- Joins a valve's vacuum body to its air cylinder, and feeds air under the piston.
- Datum: face on the body; 0° is the air inlet.
- Body: throat 48.5 mm.
- Welded bellows, 34 mm outside and 22 mm inside, starts at −8 mm.
- Cylinder foot: at +12.7 mm, 75 mm across, bore 46 mm. Piston rests at +18.7 mm.
- Guide bush: 16.96 mm body with a seal at +10.7 mm; 15 mm nose below +6.7 mm; collar 33 × 3 mm, top at +17.7 mm; M3 screws 12 mm out at ±90°.
- On a 63.5 mm circle: six 1/4-28 screws pass at 30° and every 60°; two 10-32 screws hold the cylinder at 60° and 240°.
- Air: 8.6 bar, 1/8 NPT in the rim. The bellows' inside breathes at 180°, through a mouth that cannot take the air pipe.
- Vacuum below; 150 °C bake. 1,500 a year.

Vacuum and a bellows weld call for stainless, so the bonnet is turned from 304, then drilled and tapped.

Spigots of 48.4 mm below and 45.9 mm above centre body and cylinder with 0.1 mm of play. The 12.7 mm between the faces just holds the pipe thread, with 1.4 mm of metal above and below.

From the inlet a 2 mm hole runs inwards to 18 mm radius and meets a riser. The riser opens in a 40 mm recess, outside the bush's collar, so the collar cannot cover it.

Opposite, another 2 mm hole reaches the 17 mm bush bore beside the thin nose, and lets the bellows breathe. Its mouth is 9 mm and unthreaded, too small for the pipe.

The neck ends in a lip 34 mm across and 0.4 mm thick, thin enough to weld to bellows foil. A 21.9 mm step centres the bellows.

The part in OpenSCAD (millimetres):

```openscad
// Bonnet. A spigot each way centres body and cylinder; the bellows is welded to the lip of the neck.

$fn = 192;
eps = 0.01;

EDGE = 0.3;  // broken edges
PLAY = 0.1;  // off each centring spigot
LEAD_IN = 1;  // where an O-ring slides on, in length and on the diameter
FLANGE_D = 75;
THROAT_D = 48.5;
SCREW_D = 4.83;
BOLT_R = 31.75;
BOLT_ANGLES = [30:60:330];
SCREW_ANGLES = [60, 240];
BOLT_CLEAR = 6.8;
BONNET_H = 12.7;
NPT_FIT_D = 9.93;  // the made-up joints are drawn parallel, at the size that the 1:16 taper has at the nipple's tip
NPT_CORE = 8.7;
NPT_DRILLED = 14;
NPT_TAP_IN = 12;  // the taper tap goes in to its gauge plane
VENT_D = 9;  // a plain mouth for the leak tester's probe, too small for the nipple
VENT_DEPTH = 10;
SPIGOT_H = 5;
SPIGOT_BORE = 40;
BODY_SPIGOT = 3.5;
NECK_H = 8;
DUCT_D = 2;
RISER_R = 18;
BUSH_D = 17;
COLLAR_H = 3;
BUSH_SCREWS = [[0, 12], [0, -12]];
M3 = 3;
M3_CORE = 2.5;
M3_TAPPED = 6;
M3_DRILLED = 7.5;
BELLOWS_D = 34;
BELLOWS_BORE = 22;
LIP_H = 0.4;
LIP_ROOT_D = 30;
STEP_H = 0.6;  // a step at each end centres it
BORE_D = 46;
STEP_D = BELLOWS_BORE - PLAY;
COLLAR_FLOOR = BONNET_H + SPIGOT_H - COLLAR_H;

top = BONNET_H + SPIGOT_H;
mid = BONNET_H / 2;
r = FLANGE_D / 2;

// A round piece, from the corners of its half section given as [diameter, z].
module turned(corners) {
    rotate_extrude()
        polygon([for (c = corners) [c[0] / 2, c[1]]]);
}

// What a 118 degree drill takes out, down from z = 0.
module drilling(d, depth) {
    turned([[0, eps], [d, eps], [d, -depth], [0, -depth - 0.3 * d]]);
}

// A flat-bottomed hole, down from z = 0.
module hole(d, depth) {
    translate([0, 0, -depth])
        cylinder(d = d, h = depth + eps);
}

module on_bolt_circle(angles) {
    for (a = angles)
        rotate([0, 0, a])
            translate([BOLT_R, 0, 0])
                children();
}

module blank() {
    turned([
        // neck, with the step and the lip for the bellows
        [BUSH_D, -NECK_H - STEP_H],
        [STEP_D, -NECK_H - STEP_H],
        [STEP_D, -NECK_H],
        [BELLOWS_D, -NECK_H],
        [BELLOWS_D, -NECK_H + LIP_H],
        [LIP_ROOT_D, -NECK_H + LIP_H],
        [LIP_ROOT_D, -BODY_SPIGOT],
        // body spigot
        [THROAT_D - PLAY - 2 * EDGE, -BODY_SPIGOT],
        [THROAT_D - PLAY, -BODY_SPIGOT + EDGE],
        [THROAT_D - PLAY, 0],
        // flange
        [FLANGE_D - 2 * EDGE, 0],
        [FLANGE_D, EDGE],
        [FLANGE_D, BONNET_H - EDGE],
        [FLANGE_D - 2 * EDGE, BONNET_H],
        // cylinder spigot
        [BORE_D - PLAY, BONNET_H],
        [BORE_D - PLAY, top - EDGE],
        [BORE_D - PLAY - 2 * EDGE, top],
        // seat of the bush's collar, and the lead-in to its bore
        [SPIGOT_BORE, top],
        [SPIGOT_BORE, COLLAR_FLOOR],
        [BUSH_D + LEAD_IN, COLLAR_FLOOR],
        [BUSH_D, COLLAR_FLOOR - LEAD_IN]
    ]);
}

module inlet() {
    drilling(NPT_CORE, NPT_DRILLED);
    drilling(DUCT_D, r - RISER_R);
    hole(NPT_FIT_D, NPT_TAP_IN);
}

module vent() {
    drilling(VENT_D, VENT_DEPTH);
    drilling(DUCT_D, r);
}

difference() {
    blank();

    translate([0, 0, COLLAR_FLOOR]) {
        for (p = BUSH_SCREWS)
            translate(p) {
                drilling(M3_CORE, M3_DRILLED);
                hole(M3, M3_TAPPED);
            }
        translate([RISER_R, 0, 0])
            drilling(DUCT_D, COLLAR_FLOOR - mid + DUCT_D);
    }

    translate([0, 0, -eps]) {
        on_bolt_circle(BOLT_ANGLES)
            cylinder(d = BOLT_CLEAR, h = BONNET_H + 2 * eps);
        on_bolt_circle(SCREW_ANGLES)
            cylinder(d = SCREW_D, h = BONNET_H + 2 * eps);
    }

    translate([r, 0, mid])
        rotate([0, 90, 0])
            inlet();
    translate([-r, 0, mid])
        rotate([0, -90, 0])
            vent();
}
```
